An unmanned aeroplane lands on a spring under its belly. On each side of the fuel tank, one upright member carries that landing force from the floor longeron up to the beam under the wing.

- Lower neighbour: the flat top of an aluminium longeron, 30 mm wide.
- Upper neighbour: the flat underside of an aluminium cross beam 50 mm wide fore and aft, 345.1 mm above the longeron.
- The tank leaves a groove 40 mm wide fore and aft, centred on the member. The groove's inner wall stands 20 mm inboard of the longeron's centreline, and its inner corners are rounded to a radius of 10 mm. The tank is of polyethylene; its middle lies 192 mm forward of the member and 180 mm inboard.
- The tank swells and must not be rubbed.
- Load: 14.6 kN of compression at the hardest landing.
- Petrol vapour and damp, -20 to +45 °C.
- 24 a year.

This is a short column between two flat faces, so a square tube cut off straight is enough. I take 25 × 25 × 3 mm in 6061-T6. A 30 mm tube would match the longeron's width and leave 5 mm to the tank on three sides, but only 2.9 mm at the groove's rounded corners. That is too little: polyethylene grows by about 2% in petrol, which moves the groove's front corner 3.7 mm aft and 3.4 mm outboard, and the tank would then press on the tube's edge by 1.9 mm. The 25 mm tube keeps 1.7 mm clear there, and about 0.8 mm when the swollen tank also warms to +45 °C.

The section has 264 mm², so 14.6 kN gives 55 MPa. Buckling with pinned ends would need π² × 69,000 × 21,690 / 345² = 124 kN, so it is far from critical. A thinner wall would carry the load too, but 3 mm leaves a broader rim at each end to bond.

It is 344.9 mm long, with square ends and no holes. The whole height of 345.1 mm would leave no room for glue; this length gives it 0.1 mm at each end. The ends are bonded to longeron and beam, and the landing load only presses those joints together. Aluminium on aluminium also avoids a corrosion couple in a damp bay.

The model, in build123d:

```python
"""Gear strut."""

from functools import cache
from build123d import *

BOND = 0.1  # bond line between a skin and what it lies on
BELLY_Z = 635
COVER_RIM_Z = 1036
HULL_WALL = 0.8


def box_section(plane, width, height, wall):
    with BuildSketch(plane) as section:
        Rectangle(width, height)
        Rectangle(width - 2 * wall, height - 2 * wall, mode=Mode.SUBTRACT)
    return section.sketch


CROSS_BEAM = (50, 516, 20)
FLOOR_Z = BELLY_Z + HULL_WALL + BOND
SILL_FLANGE = 5
LONGERON = 30
SHELF_Z = FLOOR_Z + LONGERON
CROSS_BEAM_Z = COVER_RIM_Z - SILL_FLANGE - CROSS_BEAM[2]
GEAR_STRUT_WIDE, GEAR_STRUT_WALL = 25, 3  # narrower than the longeron, to clear the swollen tank
GEAR_STRUT_HIGH = CROSS_BEAM_Z - SHELF_Z - 2 * BOND  # glue at both ends


@cache
def make_gear_strut():
    with BuildPart() as strut:
        extrude(box_section(Plane.XY, GEAR_STRUT_WIDE, GEAR_STRUT_WIDE, GEAR_STRUT_WALL), GEAR_STRUT_HIGH)
    return strut.part


result = make_gear_strut()
```
